Users read and set a 400 V transfer switch panel at this front half of its controller's case, which fills a 138 mm square cut-out in the door to IP65. From the cut-out's centre and the door's outer face, forward positive, a 144 mm square gasket is squeezed to 1 mm; a 130 mm square 400 V board has its front at -6 mm, where the case's rear half also begins, with fixing holes at (±59, ±59) and plugs pushed on from behind near its upper and lower edges; the display's face is at 7.2 mm, showing 77 x 25 mm round (0, 20), behind a 1.3 mm gasket and an 87 x 35 x 2 mm window. A soft keypad has 14 x 10 mm keys at x ±13 and ±39, y -18, and 2.6 mm locating holes at x 0, ±26 and ±52; 2,000 are made a year.

With mains voltage on the board behind it, the case needs a flame-retardant plastic. PC-ABS V0, injection moulded, brings the bezel, bosses, pegs and openings in one piece.

The display sets the depth: its face at 7.2, the 1.3 mm gasket and a 2.5 mm wall put the front at 11 mm. The 144 mm bezel covers the gasket, and a 137.4 mm skirt passes the cut-out with 0.3 mm on each side.

Four 6 mm bosses carry the board. Their 2.3 mm pilots take thread-forming screws from the rear, so no screw pierces the sealed face. Ribs 1.5 mm thick back the board's edges where plugs are pushed on; at 60% of the wall they hardly mark the front.

The window lies in a recess 1 mm deep round a 79 x 27 mm opening. The key openings leave 0.3 mm round each key, and five 2.5 mm pegs locate the keypad while it is bonded.

The model, in CadQuery:

```python
"""Controller front."""

import math
import cadquery as cq

BEZEL = 144
CUTOUT = 138
CASE_WALL = 2.5
CASE_FRONT = 11
BEZEL_Z = 1
BEZEL_R = 5
SKIRT = CUTOUT - 0.6
SKIRT_R = 4
CASE_RIB = 1.5
CASE_BOSS_D = 6
CASE_RIB_L = 6
BOARD_W = 130
BOARD_R = 2
BOARD_Z = -6
BOARD_SCREW = 59
DISPLAY_Y = 20
VIEW_W = 79
VIEW_H = 27
WINDOW_W = 87
WINDOW_H = 35
WINDOW_SINK = 1
KEY_Y, KEY_PITCH, KEY_W, KEY_H, KEY_R, KEY_PEG_D = -18, 26, 14, 10, 2, 2.5
KEY_XS, KEY_PEG_XS = [(k - 1.5) * KEY_PITCH for k in range(4)], [(k - 2) * KEY_PITCH for k in range(5)]
SOURCE_HEADER_X = 26
DRAFT, FINE_DRAFT, RIB_ROOT, NOTCH_R = 1, 0.5, 0.7, 0.8  # degrees on walls, openings and pegs; degrees on ribs, bosses and pilots; two fillet radii
PILOTS = {2.9: 2.3}  # for thread-forming screws, in thermoplastics only
SIDES = (-1, 1)


def level(z, y=0):
    """A workplane that extrudes upwards."""
    return cq.Workplane("XY", origin=(0, y, z))


def under(z, y=0):
    """A workplane that extrudes downwards, with x reversed."""
    return cq.Workplane("back", origin=(0, y, z))


def corners(x, y):
    return [(i * x, j * y) for i in SIDES for j in SIDES]


def lean(height, draft=DRAFT):
    """What a drafted size loses, both sides together."""
    return 2 * height * math.tan(math.radians(draft))


def rounded(w, h, r, spots=((0, 0),)):
    return cq.Sketch().push(spots).rect(w, h).reset().vertices().fillet(r)


def edges_at(part, height, near=0.01):
    return part.edges().filter(lambda e: abs(e.Center().z - height) < near)


def skirt_roots(part, height):
    """The inside corner between the skirt and the bezel, at a height."""
    reach = (BEZEL + SKIRT) / 4
    return part.edges(
        cq.selectors.BoxSelector(
            (-reach, -reach, height - 0.1), (reach, reach, height + 0.1), boundingbox=True
        )
    )


def is_notch(e):
    """An upright inside corner, where a rib meets the wall or a boss."""
    c = e.Center()
    x, y = abs(c.x), abs(c.y)
    return abs(c.z - (BOARD_Z + deep / 2)) < 0.2 and max(x, y) > 61.5 and min(x, y) < 63


inside, screws = CASE_FRONT - CASE_WALL, corners(BOARD_SCREW, BOARD_SCREW)
deep, edge = CASE_FRONT - CASE_WALL - BOARD_Z, BOARD_W / 2

# bezel and skirt
skirt = rounded(SKIRT, SKIRT, SKIRT_R)
front = (
    level(BEZEL_Z)
    .placeSketch(rounded(BEZEL, BEZEL, BEZEL_R))
    .extrude(CASE_WALL, taper=DRAFT)
    .union(level(BEZEL_Z).placeSketch(skirt).extrude(CASE_FRONT - BEZEL_Z, taper=DRAFT))
)
front = front.faces(">Z").edges().fillet(2)
front = skirt_roots(front, BEZEL_Z + CASE_WALL).fillet(1)
front = front.union(under(BEZEL_Z).placeSketch(skirt).extrude(BEZEL_Z - BOARD_Z, taper=DRAFT))
front = skirt_roots(front, BEZEL_Z).fillet(RIB_ROOT)

# cavity, bosses and ribs
cavity = rounded(SKIRT - 2 * CASE_WALL, SKIRT - 2 * CASE_WALL, BOARD_R)
front = front.cut(level(BOARD_Z).placeSketch(cavity).extrude(deep, taper=DRAFT))
front = front.union(
    under(inside).pushPoints(screws).circle(CASE_BOSS_D / 2).extrude(deep, taper=FINE_DRAFT)
)
ribs = [*corners(BOARD_SCREW, edge - 1), *corners(SOURCE_HEADER_X, edge - 1), (0, edge - 1)]  # tie the bosses, back the terminal blocks
front = front.union(
    under(inside).pushPoints(ribs).rect(CASE_RIB, CASE_RIB_L).extrude(deep, taper=FINE_DRAFT)
)
front = front.union(
    under(inside)
    .pushPoints(corners(edge - 1, BOARD_SCREW))
    .rect(CASE_RIB_L, CASE_RIB)
    .extrude(deep, taper=FINE_DRAFT)
)
front = front.edges().filter(is_notch).fillet(NOTCH_R)
front = edges_at(front, inside).fillet(RIB_ROOT)

# cored holes with a lead-in, for thread-forming screws: the pilot size holds halfway down
pilot = PILOTS[2.9]
front = front.cut(
    level(BOARD_Z)
    .pushPoints(screws)
    .circle((pilot + lean(deep / 2, FINE_DRAFT)) / 2)
    .extrude(deep, taper=FINE_DRAFT)
)
front = front.cut(
    level(BOARD_Z).pushPoints(screws).circle(1.3 * pilot / 2).extrude(0.3 * pilot, taper=30)
)

# display window and its view
front = front.cut(
    under(CASE_FRONT, DISPLAY_Y)
    .placeSketch(rounded(WINDOW_W + 0.6, WINDOW_H + 0.6, 2))
    .extrude(WINDOW_SINK, taper=DRAFT)
)
front = edges_at(front, CASE_FRONT - WINDOW_SINK).fillet(0.25)
front = front.cut(
    level(inside, DISPLAY_Y).placeSketch(rounded(VIEW_W, VIEW_H, 1)).extrude(CASE_WALL, taper=DRAFT)
)

# keys and their pegs
keys = rounded(KEY_W + 0.6, KEY_H + 0.6, KEY_R + 0.3, [(x, 0) for x in KEY_XS])
front = front.cut(level(inside, KEY_Y).placeSketch(keys).extrude(CASE_WALL, taper=DRAFT))
front = front.union(
    under(inside, KEY_Y)
    .pushPoints([(x, 0) for x in KEY_PEG_XS])
    .circle(KEY_PEG_D / 2)
    .extrude(KEY_PEG_D, taper=DRAFT)
)

result = front
```
